Design the motor pinion for a robot's slew drive. It meshes with a spur wheel of module 2, 112 teeth and 20° pressure angle, and must turn four times as fast; the centres are 140 mm apart.

Measured down from the motor's mounting face, the shaft has a shoulder at 8 mm and ends at 55 mm. It is 35 mm across with a key 10 mm wide. A screw in the shaft's end pulls up a washer 44 mm across. The wheel's teeth lie between 31 and 59 mm.

The motor gives 35 N m rated and 87 N m peak, up to 3,000 rpm, reversing all day in grease. We have no machine that grinds teeth. Yearly need: 300.

A quarter of 112 is 28 teeth, which gives a pitch circle of 56 mm and fits the centres. The root circle is 51 mm, and about 4 mm of metal remains over the corners of the keyway.

The pinion is 48 mm long, from the shaft's shoulder to 1 mm past its end, so that the washer clamps the pinion and not the shaft. That gives 25 mm of mesh. At peak the teeth carry 87 / 0.028 = 3.1 kN, about 180 MPa at the root.

Reversing loads at that speed call for hard flanks, so it is 16MnCr5, case-hardened. The teeth run the whole length and are hobbed straight through. Hardening distorts them and we can't grind them afterwards, so each tooth is 0.12 mm thinner than nominal. Only the bore is ground. The keyway is broached before hardening.

The model, in CadQuery:

```python
"""Slew pinion. Its lower end lies on z = 0, 56 mm below the motor's mounting face; z points up, towards the motor."""

import math
import cadquery as cq


def polar(radius, angle):
    return radius * math.cos(math.radians(angle)), radius * math.sin(math.radians(angle))


HUB_KEY_DEPTH = {6: 2.8, 8: 3.3, 10: 3.3}
LEAD_IN = 1
MOTOR_SHAFT, MOTOR_REACH, MOTOR_COLLAR = 35, 55, 8
MOTOR_KEY = (10, 8, 40)
GEAR_MODULE, PINION_TEETH, BACKLASH = 2, 28, 0.12


def gear_profile(teeth):
    """Involute teeth at 20 degrees, one of them centred on +x."""
    m, pressure = GEAR_MODULE, math.radians(20)
    pitch = m * teeth / 2
    base, root, tip = pitch * math.cos(pressure), pitch - 1.25 * m, pitch + m

    def involute(r):
        a = math.acos(min(base / r, 1))
        return math.tan(a) - a

    def half(r):
        return math.degrees((math.pi * m / 2 - BACKLASH) / (2 * pitch) + involute(pitch) - involute(r))

    step = 360 / teeth
    profile = cq.Workplane("XY").moveTo(*polar(base, -half(base)))
    for k in range(teeth):
        mid = k * step
        up, down = ([polar(r, mid + hand * half(r)) for r in (base, (base + tip) / 2, tip)] for hand in (-1, 1))
        profile = (
            profile.threePointArc(up[1], up[2])
            .lineTo(*down[2])
            .threePointArc(down[1], down[0])
            .lineTo(*polar(root, mid + half(root)))
            .lineTo(*polar(root, mid + step - half(root)))
            .lineTo(*polar(base, mid + step - half(base)))
        )
    return profile.close()


def hub_keyway(bore, key):
    """Width and reach from the axis of a hub's keyway, DIN 6885."""
    return key[0], bore / 2 + HUB_KEY_DEPTH[key[0]]


PINION_LENGTH = MOTOR_REACH + 1 - MOTOR_COLLAR

width, reach = hub_keyway(MOTOR_SHAFT, MOTOR_KEY)
keyway = cq.Workplane("XY").box(reach, width, PINION_LENGTH, centered=(False, True, False))

pinion = (
    gear_profile(PINION_TEETH)
    .extrude(PINION_LENGTH)
    .faces(">Z")
    .workplane(origin=(0, 0, 0))
    .cskHole(MOTOR_SHAFT, MOTOR_SHAFT + 2 * LEAD_IN, 90)
    .cut(keyway)
)

result = pinion
```
